In a battery robot that clamps itself to a curtain rod, a greased steel screw of 4 mm with 0.7 mm pitch draws a plastic crossbar along, and this part passes the pull from screw to crossbar: 50 N for months on end, 75 N at peak. On the screw's axis the crossbar offers a 3 mm plate with a slot 6.6 mm wide, open to one side, and above and below the plate lie square-sided recesses 8.6 mm wide. The part must not turn, yet must not force the screw sideways when the crossbar sits a little off; plan on 200,000 a year.

A nut fixed in the crossbar would bend the screw with every error of alignment, so this one floats. It is a square block with a round neck and slides into the slot from the side.

The neck is 6 mm across and 3.3 mm long, which leaves 0.3 mm of play all round and along the axis. The 8 mm square flanges, each 1.6 mm thick, have 0.3 mm at each side in their recesses. That lets the nut shift but not spin.

At peak one flange bears on about 20 mm² of the plate, so the plastic sees 75/20 = 3.8 MPa. The total length of 6.5 mm gives nine turns of thread.

Brass runs well on greased steel and doesn't creep under the standing load. Square bar already has the flats, so the nut is faced, drilled, tapped, necked and parted in one chucking.

CAD program (build123d, mm):

```python
"""Lead nut. Square bar with a round neck; z = 0 is its top."""

import math
from build123d import *

SCREW_D = 4
NUT_W = 8
NUT_L = 6.5
NUT_NECK_D = 6
NUT_FLANGE_T = 1.6


def rectangle(a0, a1, b0, b1, radius=0):
    with BuildSketch() as sketch:
        with Locations(((a0 + a1) / 2, (b0 + b1) / 2)):
            Rectangle(abs(a1 - a0), abs(b1 - b0))
        if radius:
            fillet(sketch.vertices(), radius)
    return sketch.sketch


def discs(diameter, *centres):
    with BuildSketch() as sketch:
        with Locations(*(centres or [(0, 0)])):
            Circle(diameter / 2)
    return sketch.sketch


def prism(outline, axis, start, end, angle=0):
    """An outline in (y, z), (x, z) or (x, y), extruded along "x", "y" or "z" and narrowing by the draft angle as it goes."""
    plane, way = {"x": (Plane.YZ.offset(start), (1, 0, 0)), "y": (Plane.XZ.offset(-start), (0, 1, 0)), "z": (Plane.XY.offset(start), (0, 0, 1))}[axis]
    way = Vector(way) * math.copysign(1, end - start)
    solids = []
    for face in outline.faces():
        with BuildPart() as solid:
            extrude(plane * face, amount=abs(end - start), dir=way)
            if angle:
                draft(solid.faces().filter_by(lambda f: abs(f.normal_at().dot(way)) < 0.5), Plane(plane.origin, z_dir=way), angle)
        solids += solid.solids()
    return Part(solids)


def pad(*sizes):
    add(prism(*sizes))


with BuildPart() as nut:
    for z in (0, NUT_FLANGE_T - NUT_L):
        pad(rectangle(-NUT_W / 2, NUT_W / 2, -NUT_W / 2, NUT_W / 2), "z", z, z - NUT_FLANGE_T)
    pad(discs(NUT_NECK_D), "z", 0, -NUT_L)
    Hole(SCREW_D / 2)

result = nut.part
```
